Needed: a support for the condenser fan of a benchtop refrigeration unit, 200 a year.

Datum: the point on the tray's top face directly below the centre of the motor's rear face. "Forward" is the way the shaft points.

1. The shaft axis is 123 mm above the tray.
2. The motor's rear face has two M4 threads, 25 mm either side of the axis and level with it.
3. The motor is 56 mm long and 83 mm square at its widest. It weighs 0.9 kg; the 0.09 kg blade sits 77 mm forward.
4. The blade turns in a ring with 3 mm of radial clearance and must not touch it.
5. The tray has two M4 nuts, 36 mm forward of the datum and 50 mm to either side.
6. Fan and support come out as one unit, by two screws reached from above with the motor in place.
7. The air is indoor air, sometimes damp.

One bend in 3 mm DC01 steel gives an upright for the motor and a foot under it. The part is laser cut, bent and zinc plated.

The upright is 80 mm wide and 155 mm high, with 4.5 mm clearance holes at the motor's threads. The foot runs forward beneath the motor, so the weight hangs over its own footing.

The tray nuts are 100 mm apart, wider than the upright. The foot therefore spreads into ears 116 mm across. The motor reaches 41.5 mm from the axis and the screws stand at 50 mm, so a driver passes straight down beside it.

Motor and blade bend the upright with about 315 N·mm, or 315 / 120 mm³ = 2.6 MPa. The upright's tilt is about 0.001 rad, which lowers the blade by about 0.1 mm of its 3 mm clearance.

The part in OpenSCAD (millimetres):

```openscad
// Fan bracket.

$fn = 96;

THICK = 2;
BEND_R = 2;
FOOT_H = 25;
DECK = FOOT_H + THICK;
CHANNEL_X = 93;
M4_CLEAR = 4.5;
COND_Y = 447.5;
FAN_Z = 150;
MOTOR_X = -57;
MOTOR_PCD = 50;
BRACKET_W = 80;
BRACKET_FOOT = 55;
BRACKET_T = 3;
BRACKET_EARS = 100;  // the ears' screws lie clear of the motor
BRACKET_SCREWS = [for (s = [-1, 1]) [-CHANNEL_X, COND_Y + s * BRACKET_EARS / 2]];
RIGHT = [0, 90, 0];

high = FAN_Z - DECK;
ears = -CHANNEL_X - MOTOR_X;

function arc(c, r, a0, a1, n = 24) =
    [for (i = [0:n]) let (a = a0 + (a1 - a0) * i / n) c + r * [cos(a), sin(a)]];

// Sheet bent up from the foot, w wide and centred across y.
module folded(foot, top, t, w) {
    bend = [-BEND_R, t + BEND_R];
    rotate([90, 0, 0])
        linear_extrude(height = w, center = true)
            polygon(concat(
                [[-foot, 0]],
                arc(bend, BEND_R + t, -90, 0),
                [[t, top], [0, top]],
                arc(bend, BEND_R, 0, -90),
                [[-foot, t]]
            ));
}

module pierce(places, d, turn = [0, 0, 0], reach = 4) {
    for (p = places)
        translate(p)
            rotate(turn)
                cylinder(d = d, h = 2 * reach, center = true);
}

module bracket() {
    difference() {
        union() {
            folded(BRACKET_FOOT, high + 32, BRACKET_T, BRACKET_W);
            translate([-BRACKET_FOOT, -(BRACKET_EARS + 16) / 2, 0])
                cube([2 * (BRACKET_FOOT + ears), BRACKET_EARS + 16, BRACKET_T]);
        }
        pierce([for (p = BRACKET_SCREWS) [p[0] - MOTOR_X, p[1] - COND_Y, 0]], M4_CLEAR);
        pierce([for (s = [-1, 1]) [0, s * MOTOR_PCD / 2, high]], M4_CLEAR, RIGHT);
    }
}

bracket();
```
